We need the base of a toy xylophone, 50,000 a year. It lies on a table and carries six metal bars on two felt strips.

Datum: on the top face, on the centre line, midway between the first and last bars; y lengthwise, x across.

- Twelve bought ring-shank nails hold the bars, at y = ±12.5, ±37.5 and ±62.5 mm, x = ±(26.5 − 0.07y).
- Each nail is 17 mm long under its head, with a 2.5 mm shank and a blunt tip. Its lower 11 mm has 2.7 mm barbs on a 2.3 mm root.
- The heads must stop 5 mm above the top face and stay there under blows.
- Worst pull on one nail: 120 N.
- The felts are 11 × 140 mm, centred on the nail lines.

Room: 190 × 115 mm, 22 mm high. Mass: 85 g at most. No moulded plastic. Toddlers will mouth it and wipe-clean matters.

Nails need a wood that grips, so this is beech: one planed board, drilled and routed, then varnished against dribble. A full board of this outline would weigh about 120 g. A window 130 mm long brings it to about 69 g and leaves two 15 mm rails that follow the nail lines.

The board is 15 mm thick. Each pilot is 12 mm deep: a 17 mm nail standing on its floor has its head 5 mm up, and the 3 mm of wood below resists a blow. At 1.8 mm across, the pilot is smaller than the nail's root, so the fibres close in between the barbs. The ring-nail formula gives about 870 N, to be confirmed by pull tests.

Nails sit 7.5 mm from the rails' sides and at least 20 mm from the ends, against splitting. The window's corners are 5 mm, for a router cutter. All outer and window edges are rounded 1 mm on both faces for small hands.

CAD program (CadQuery, mm):

```python
"""Frame. z = 0 is the underside, 15 mm below the datum on the top face."""

import cadquery as cq
from math import radians, tan

BAR_LENGTHS = {"C": 100.7, "D": 95.1, "E": 89.7, "F": 87.1, "G": 82.2, "A": 77.6}
BAR_PITCH = 25
BAR_T = 2  # within 0.02, all six from one coil, to stay in tune
BAR_LIFT = 1  # free play under the pin heads
FRAME_FRONT, FRAME_BACK = -86.5, 82.5
FRONT_CORNER_R, BACK_CORNER_R = 8, 5
FRAME_EDGE_R = 1  # on both faces
RAIL_W, RAIL_ANGLE = 15, 4
RAIL_SPAN = 53  # between the rails' centre lines at y = 0
FRAME_T = 15
WINDOW_L, WINDOW_R = 130, 5  # ends under the first and last bars
PILOT_D = 1.8  # the beech closes in between the pin's rings
FELT_T = 2
SHANK_L = 17
BAR_Y = {note: (k - (len(BAR_LENGTHS) - 1) / 2) * BAR_PITCH for k, note in enumerate(BAR_LENGTHS)}
BAR_Z = FRAME_T + FELT_T
HEAD_Z = BAR_Z + BAR_T + BAR_LIFT
PILOT_DEPTH = FRAME_T - (HEAD_Z - SHANK_L)  # the pin's tip stands on the pilot's floor, which keeps the bar's play


def rail_x(y):
    """The right rail's centre line, which runs just outside the nodes of the bars."""
    return RAIL_SPAN / 2 - y * tan(radians(RAIL_ANGLE))


PIN_XY = [(side * rail_x(y), y) for y in BAR_Y.values() for side in (-1, 1)]


def taper(front, back, beyond_rail, front_r, back_r):
    """A round-cornered trapezium whose sides run parallel to the rails."""
    front_x, back_x = rail_x(front) + beyond_rail, rail_x(back) + beyond_rail
    return (
        cq.Workplane("XY")
        .polyline([(-front_x, front), (front_x, front), (back_x, back), (-back_x, back)])
        .close()
        .extrude(FRAME_T)
        .edges("|Z").edges("<Y").fillet(front_r)
        .edges("|Z").edges(">Y").fillet(back_r)
    )


outline = taper(FRAME_FRONT, FRAME_BACK, RAIL_W / 2, FRONT_CORNER_R, BACK_CORNER_R)
window = taper(-WINDOW_L / 2, WINDOW_L / 2, -RAIL_W / 2, WINDOW_R, WINDOW_R)

frame = (
    outline.cut(window)
    .faces("|Z").edges().fillet(FRAME_EDGE_R)
    .faces(">Z").workplane(origin=(0, 0, FRAME_T))
    .pushPoints(PIN_XY)
    .hole(PILOT_D, PILOT_DEPTH)
)

result = frame
```
